This gear drives a floor robot's main brush, and an identical one its mop roller: 8,000 a year. It sits in a greased case and turns a wet, gritty roller outside; neither side may leak into the other through the part.

Datum: the gear's face toward the roller, on its axis.
- Idler: 24 teeth of module 1, shift -0.3, axis 24 away, 7 wide, from the datum away from the roller.
- Bearing 6800 (10 x 19 x 5): 0.5 to 5.5 toward the roller.
- A fixed 5 mm steady pin comes from the far side and ends at the datum.
- The roller's socket begins 12.5 (brush) or 13 (mop) toward the roller. It fits a six-ribbed spline, 7 across the root, 9.4 over the ribs, ribs 2.2 wide.

To come out, the brush shifts 6.3 mm sideways and the mop roller 6 mm; each must then be free. Worst torque is 1.5 N m at 300 rpm; the brush runs at 1,300 rpm with less.

Gear, journal and coupling in one moulding save two joints, and glass-filled nylon carries the load. At a pitch radius of 12, 1.5 N m puts 125 N on the teeth, about 47 MPa over 7 mm with a form factor of 0.38. I give the 24 teeth a shift of +0.3 to match the idler.

The spline ends 18.5 from the datum, so it enters the socket by 5.5 to 6 and lets go within the sideways shift. The end is chamfered to find the socket. Each rib carries 61 N on roughly 4.5 × 1.2 mm, or 11 MPa.

The journal has small crush ribs that centre the bearing, and a collar 0.5 thick sets its place. On the far side a 5.15 bore, 7.8 deep, runs on the steady pin.

The cone that ends the journal narrows only to a radius of 4.85. The spline's ribs begin there at 4.7, and 4.83 at their corners: from a cone down to 4.6 they would stand 0.1 to 0.23 mm proud, and catch in a mould that opens along the part's axis. The bearing still slides over the cone.

Both ends are cored by 3 mm holes to keep the walls even. They stop at a 2 mm web, which keeps water and grit out of the case. The gear's disc is 3 thick inside its rim.

The model, in CadQuery:

```python
"""Spindle gear."""

from math import acos, cos, degrees, pi, radians, sin, tan
import cadquery as cq

WALL = 3
DRAFT, DEEP_DRAFT = 1, 0.7
CRUSH = 0.24
MODULE, FACE_W, SHIFT = 1, 7, 0.3
IDLER_Z = 24
PIN_BORE = 5.15
SPLINE_ROOT, SPLINE_TIP, SPLINE_RIB = 7, 9.4, 2.2


def polar(r, angle):
    return r * cos(radians(angle)), r * sin(radians(angle))


def ribbed_journal(d, start, end):
    """A moulded shaft for a bearing's bore of diameter d."""
    half = degrees(0.9 / d)
    plane = cq.Workplane("XY", origin=(0, 0, end))
    journal = plane.circle(d / 2 + 0.01).extrude(start - end)
    for a in range(0, 360, 60 if d < 10 else 30):
        rib = [polar(d / 2 - 0.1, a - half), polar((d + CRUSH) / 2, a), polar(d / 2 - 0.1, a + half), polar(d / 2 - 0.4, a)]
        journal = journal.union(plane.polyline(rib).close().extrude(start - end))
    return journal


def spline(start, end, draft):
    """The six-ribbed coupling of a brush or roller."""
    plane = cq.Workplane("YX", origin=(0, 0, start))  # faces down
    coupling = plane.circle(SPLINE_ROOT / 2).extrude(start - end, taper=draft)
    bar = plane.rect(SPLINE_RIB, SPLINE_TIP).extrude(start - end, taper=draft)  # two opposite ribs
    for k in range(3):
        coupling = coupling.union(bar.rotate((0, 0, 0), (0, 0, 1), 60 * k))
    return coupling


def spun(profile):
    """A profile of (radius, z) revolved about z."""
    return cq.Workplane("XZ").polyline(profile).close().revolve(360, (0, 0), (0, 1))


def teeth(count, shift):
    """Involute spur teeth of 20 degrees with 0.16 of backlash a pair; one tooth points along x."""
    pitch = MODULE * count / 2
    base, tip, root = pitch * cos(radians(20)), pitch + MODULE * (1 + shift), pitch - MODULE * (1.25 - shift)

    def involute(r):
        return tan(acos(base / r)) - acos(base / r)

    def at(r, way, k):
        half = degrees((MODULE * (pi / 2 + 2 * shift * tan(radians(20))) - 0.08) / (2 * pitch) + involute(pitch) - involute(max(r, base)))
        return polar(r, 360 * k / count + way * half)

    low = max(root, base)
    outline = cq.Workplane("XY").moveTo(*at(root, 1, -1))
    for k in range(count):
        outline = outline.lineTo(*at(root, -1, k))
        if root < base:
            outline = outline.lineTo(*at(base, -1, k))
        outline = (
            outline.threePointArc(at((low + tip) / 2, -1, k), at(tip, -1, k))
            .lineTo(*at(tip, 1, k))
            .threePointArc(at((low + tip) / 2, 1, k), at(low, 1, k))
        )
        if root < base:
            outline = outline.lineTo(*at(root, 1, k))
    return outline.close()


STUB_END, SPINDLE_WEB = -18.5, (-9.5, -7.5)

gear = teeth(IDLER_Z, SHIFT).extrude(FACE_W)
lean = (FACE_W - WALL) * tan(radians(DRAFT))
gear = gear.cut(spun([(5, FACE_W), (8.9, FACE_W), (8.9 - lean, WALL), (5 + lean, WALL)]))
gear = gear.union(spun([(0, 0), (6, 0), (6, -0.5), (4.9, -0.5), (4.9, -5.5), (4.85, -6), (0, -6)]))  # it ends just outside the spline's corners, so that the mould opens
gear = gear.union(ribbed_journal(10, -0.5, -5.5))  # for a 6800 bearing
gear = gear.union(spline(-6, STUB_END, 0.5))
gear = gear.cut(spun([(SPLINE_TIP / 2 - 1, STUB_END), (6, STUB_END), (6, STUB_END + 2.3)]))
gear = gear.cut(cq.Workplane("XY", origin=(0, 0, -0.8)).circle(PIN_BORE / 2).extrude(FACE_W + 0.8))
# the web keeps water and grit out of the gear case
for plane, mouth, floor in zip(("XY", "YX"), (STUB_END, -0.8), SPINDLE_WEB):
    gear = gear.cut(cq.Workplane(plane, origin=(0, 0, mouth)).circle(1.5).extrude(abs(floor - mouth), taper=DEEP_DRAFT))

result = gear
```
